A proximity switch on the robot's fixed base tells the controller where the column stands. Please design what holds it.

Datum is the midpoint between two M6 threads, 30 mm apart and 16 deep, in a level milled flat. The switch's back stands upright, 20 mm ahead of that line. Its two M5 threads are 12 deep, level, 26 mm apart and 60 mm above the flat.

The switch's sensing barrel reaches back past your part on one side. Its flank is 26 mm from the centreline, at heights from 42 to 70 mm. The flat runs 18 mm behind the datum, 26 mm ahead and 33 mm to either side.

The switch's housing rises to 90 mm above the flat. The switch weighs 250 g, but a fitter may lean on it with 100 N. There is coolant mist. We need 300 a year.

The switch needs an upright face above a level one, so one right-angle bend does the job. I laser cut it from 4 mm S235, bend it at 4 mm inner radius and powder coat it against the mist.

The sensing barrel sets the width. At 48 mm the leg passes it with 2 mm to spare. The foot reaches 10 mm behind the screws. The leg's outer face stands 20 mm ahead, and its top is at 72 mm, 12 mm above the switch's holes.

The 100 N push is the real load. At the top of the switch, 90 mm up, it gives 9,000 Nmm. The weakest section is across the two foot holes, (48 − 13.2) × 4² / 6 = 93 mm³, so the stress is 97 MPa, well below the steel's 235 MPa.

Clearance holes of 6.6 and 5.5 mm leave a little play for setting the switch.

CAD program (build123d, mm):

```python
"""Switch bracket."""

import math
from typing import NamedTuple
from build123d import *

CLEAR = {3: 3.4, 4: 4.5, 5: 5.5, 6: 6.6, 8: 9, 10: 11, 12: 13.5, 16: 17.5, 20: 22}


def grid(w, h, about=(0, 0)):
    return [(about[0] + u, about[1] + v) for u in sorted({-w / 2, w / 2}) for v in sorted({-h / 2, h / 2})]


def outline(points):
    """A flat face through (x, y); a third number rounds that corner."""
    face = Face(Wire.make_polygon([p[:2] for p in points]))
    for x, y, radius in (p for p in points if len(p) == 3 and p[2]):
        face = face.fillet_2d(radius, [face.vertices().sort_by_distance((x, y, 0))[0]])
    return face


def prism(face, z0, z1, on=Plane.XY):
    return Solid.extrude(on * face.moved(Pos(0, 0, z0)), on.z_dir * (z1 - z0))


class Plate(NamedTuple):
    """An outline of (x, y, corner radius), or a diameter; its thickness along Z; what is cut through it, as (size, centres); and the machined features."""

    edge: object
    thickness: float
    openings: list = []
    cuts: list = []


def corners(x0, y0, x1, y1, r=0):
    return [(x0, y0, r), (x1, y0, r), (x1, y1, r), (x0, y1, r)]


def blank(piece):
    with BuildSketch() as sketch:
        if isinstance(piece.edge, list):
            add(outline(piece.edge))
        else:
            Circle(piece.edge / 2)
        for size, centres in piece.openings:
            with Locations(*centres):
                if isinstance(size, tuple):
                    RectangleRounded(*size, mode=Mode.SUBTRACT)
                else:
                    Circle(size / 2, mode=Mode.SUBTRACT)
    return sketch.face()


class Bent(NamedTuple):
    """A flat blank and its right-angle bends, each along Y at an x of the flat; the stretch round x = 0 stays flat."""

    flat: Plate
    bends: list
    radius: float
    k: float

    @property
    def allowance(self):
        return math.pi / 2 * (self.radius + self.k * self.flat.thickness)


def angle_bracket(foot, rise, width, t, foot_holes, leg_holes, leg=()):
    """The foot reaches foot[0] behind the origin; the leg's outer face stands foot[1] ahead of it. Holes are (diameter, centres); on the leg and its outline, x is the height."""
    allowance = math.pi / 2 * 1.38 * t
    shift = foot[1] - 4 * t + allowance
    holes = [foot_holes, (leg_holes[0], [(x + shift, y) for x, y in leg_holes[1]])]
    edge = corners(-foot[0], -width / 2, rise + shift, width / 2, 4)
    if leg:
        edge[1:3] = [(x + shift, y, r) for x, y, r in leg]
    return Bent(Plate(edge, t, holes), [foot[1] - 2 * t + allowance / 2], t, 0.38)


BRACKET_T = 4
SWITCH_UP = 60
SWITCH_LEG = 20
SWITCH_BRACKET = angle_bracket((10, SWITCH_LEG), SWITCH_UP + 12, 48, BRACKET_T, (CLEAR[6], grid(0, 30)), (CLEAR[5], grid(0, 26, (SWITCH_UP, 0))))
piece = SWITCH_BRACKET

face, t, half = blank(piece.flat), piece.flat.thickness, piece.allowance / 2
strip = lambda x0, x1: (face & outline(corners(min(x0, x1), -500, max(x0, x1), 500))).face()
ends = [next((x - side * half for x in piece.bends if x * side > 0), side * 999) for side in (-1, 1)]
with BuildPart() as part:
    extrude(strip(*ends), t, dir=(0, 0, 1))
    for x in piece.bends:
        side = math.copysign(1, x)
        root, across = x - side * half, strip(x - half, x + half).bounding_box()
        hinge = Axis((root, 0, t + piece.radius), (0, -side, 0))
        revolve(Plane.YZ.offset(root) * outline(corners(across.min.Y, 0, across.max.Y, t)), hinge, 90)
        add(prism(strip(x + side * half, side * 999), 0, t).moved(Pos(-2 * side * half, 0)).rotate(hinge, 90))

result = part.part
```
